This is the lower part of the removable lithium pack of a robotic mower. Datum: front end x = 0, underside z = 0, y from the centre line; mm.

- The pack slides rearward out of a bay 94.2 wide at its floor.
- Contents: a block of twelve cells, 136 long, 71 wide and 46.4 high, 0.83 kg, starting at x 14 and glued in. Leads run up both its sides.
- A lid, 154 x 94 outside with 6 mm corners, closes it at z 52. The lid's hem is 1.1 thick and reaches down to z 50.4.
- A socket, 30 wide and 12 long, sits at the front end, from z 43 to z 52.
- The pack must stay shut when dropped, and must not feed a fire.
- Owners handle it; it stays dry in use.
- 10,000 a year.

Cells call for a flame-retardant plastic, and a dropped pack for a tough one; PC-ABS V0 is both. The case is a plain box, 154 x 94 mm at its rim, with 2.2 mm walls and floor.

It narrows toward the floor by 1 degree. The mould needs that, and it also helps the owner: the underside is about 0.9 mm smaller on each side, so the pack finds its way into the 94.2 mm bay. Inside, the cells' block stands flat on the floor and ends 3.4 mm below the rim, and there is room at both sides for the leads.

The rim is stepped. An inner lip, 1 mm thick and 1.8 mm high, stands inside the lid's hem with 0.07 mm of play on each side. It places the lid, and the two are welded there, so no screw can work loose beside the cells. A flat lip would give an ultrasonic weld no edge to start melting at, and the lid could come off in a drop, so a pointed ridge runs along the lip's top, 0.4 mm high and 0.5 mm wide. The weld melts it, and the lid sinks onto the lip. A notch in the front wall, 30.1 mm wide and 9 mm deep, takes the socket.

The socket fills the notch and the weld closes the rest, so without a vent the gas from a failing cell could burst the pack. The front wall therefore has six slots, three on each side of the socket, from the rim down to z 43. They are 2 mm wide at the bottom and 0.2 mm wider at the rim; they leave 92 mm² open below the lid's hem, and the mould forms them as it does the notch.

CAD program (build123d, mm):

```python
"""Battery case, drawn where it lies in the mower: the datum's x = 0 is x = 540 here, and its z = 0 is z = 128."""

import math
from build123d import *

def sin(angle):
    return math.sin(math.radians(angle))


def tan(angle):
    return math.tan(math.radians(angle))


def oblong(x0, x1, y0, y1, r=0):
    return [(x0, y0, r), (x1, y0, r), (x1, y1, r), (x0, y1, r)]


DRAFT = 1  # degrees, on walls
RIB_DRAFT = 0.6  # degrees, on ribs, bosses and bores
PACK = (540, 694, 47, 6)  # front, rear, half width, corner
PACK_Z, PACK_WALL = (128, 180, 192), 2.2  # underside, seam, top
PACK_STEP = (1.1, 1.8)  # width and height
WELD_RIDGE = (0.5, 0.4, 0.05)  # width, height, and width of the flat along its edge
PLUG_Z = 171
PLUG_Y = 15
GAS_SLOTS, GAS_SLOT_W = (21, 28, 35), 2  # y on each side of the socket; width


def inset(outline, by):
    """The outline moved inward."""
    spots = [Vector(x, y) for x, y, _ in outline]
    hand = math.copysign(1, sum(a.cross(b).Z for a, b in zip(spots, spots[1:] + spots[:1])))
    moved = []
    for k, (here, (_, _, r)) in enumerate(zip(spots, outline)):
        a, b = (here - spots[k - 1]).normalized(), (spots[(k + 1) % len(spots)] - here).normalized()
        corner = here + Vector(-a.Y - b.Y, a.X + b.X) * (hand * by / (1 + a.dot(b)))
        moved.append((corner.X, corner.Y, r and max(r - by * math.copysign(1, hand * a.cross(b).Z), 0.4)))
    return moved


def rounded(corners, closed=True):
    """A wire through corners (x, y, z, radius), each rounded by its radius."""
    spots, ends = [Vector(*c[:3]) for c in corners], []
    for k, (here, corner) in enumerate(zip(spots, corners)):
        if not corner[3]:
            ends.append((here, None, here))
            continue
        a, b = (spots[k - 1] - here).normalized(), (spots[(k + 1) % len(spots)] - here).normalized()
        half, r = a.get_angle(b) / 2, corner[3]
        ends.append((here + a * (r / tan(half)), here + (a + b).normalized() * (r / sin(half) - r), here + b * (r / tan(half))))
    edges = []
    for k, (start, middle, end) in enumerate(ends):
        if middle is not None:
            edges.append(Edge.make_three_point_arc(start, middle, end))
        if closed or k + 1 < len(ends):
            following = ends[(k + 1) % len(ends)][0]
            if (following - end).dot(spots[(k + 1) % len(ends)] - spots[k]) < 1e-4:
                raise ValueError(f"the radii at {corners[k]} and the next corner overlap")
            edges.append(Edge.make_line(end, following))
    return Wire(edges)


def level(outline, z, by=0):
    """The outline as a wire at height z (a number, or one for each corner), moved inward by so much."""
    heights = z if isinstance(z, (list, tuple)) else [z] * len(outline)
    return rounded([(x, y, h, r) for (x, y, r), h in zip(inset(outline, by), heights)])


def true_faces(loft):
    """A ruled loft's faces, the flat ones as planes."""
    for face in loft.faces():
        flat = face.geom_type == GeomType.BSPLINE and face.is_planar and all(edge.length - (edge @ 1 - edge @ 0).length < 1e-7 for edge in face.edges())
        yield Face(Wire.make_polygon([edge @ 0 for edge in face.outer_wire().order_edges()])) if flat else face


def tiers(*wires):
    return Solid(Shell(list(true_faces(Solid.make_loft(wires, ruled=True))))).fix()


def stack(outline, *levels):
    """A solid through the outline at each (z, inset)."""
    return tiers(*(level(outline, z, by) for z, by in levels))


def prism(outline, z0, z1, by=0, draft=DRAFT):
    """Stands on z0 and narrows toward z1."""
    return stack(outline, (z0, by), (z1, by + abs(z1 - z0) * tan(draft)))


def rib(x0, x1, y0, y1, tip, root):
    """A rib or pad with these sizes at its tip, wider at its root."""
    return prism(oblong(x0, x1, y0, y1), tip, root, draft=-RIB_DRAFT)


def less(solid, *tools):
    return solid.cut(*tools)


def ring_of(outline, outer, inner, z0, z1, draft=DRAFT):
    """A wall between two insets of an outline, narrowing from z0 to z1."""
    past = math.copysign(1, z1 - z0)
    return less(prism(outline, z0, z1, outer, draft), prism(outline, z0 - past, z1 + past, inner, -draft))


def pack_outline():
    front, rear, half, corner = PACK
    return oblong(front, rear, -half, half, corner)


under, seam, _ = PACK_Z
(wide, high, edge), middle = WELD_RIDGE, (PACK_STEP[0] + 0.1 + PACK_WALL) / 2  # the ridge stands on the middle of the lip
top, slope = seam + high, (wide - edge) / 2 / high
ridge_outside = stack(pack_outline(), (seam - 0.2, middle - wide / 2 - 0.2 * slope), (top, middle - edge / 2))
ridge_inside = stack(pack_outline(), (seam - 0.3, middle + wide / 2 + 0.3 * slope), (top + 0.02, middle + edge / 2 - 0.02 * slope))  # ends before the flanks would cross
with BuildPart() as case:
    add(prism(pack_outline(), seam, under))
    add(prism(pack_outline(), seam + 1, under + PACK_WALL, PACK_WALL), mode=Mode.SUBTRACT)
    add(ring_of(pack_outline(), -1, PACK_STEP[0] + 0.1, seam + 1, seam - PACK_STEP[1]), mode=Mode.SUBTRACT)  # step that locates the lid
    add(less(ridge_outside, ridge_inside))  # melts when the lid is welded on
    add(rib(PACK[0] - 1, PACK[0] + 4, -PLUG_Y - 0.05, PLUG_Y + 0.05, PLUG_Z, seam + 1), mode=Mode.SUBTRACT)  # notch for the socket
    add([rib(PACK[0] - 1, PACK[0] + 4, side * y - GAS_SLOT_W / 2, side * y + GAS_SLOT_W / 2, PLUG_Z, seam + 1) for y in GAS_SLOTS for side in (1, -1)], mode=Mode.SUBTRACT)  # let a failing cell's gas out

result = case.part
```
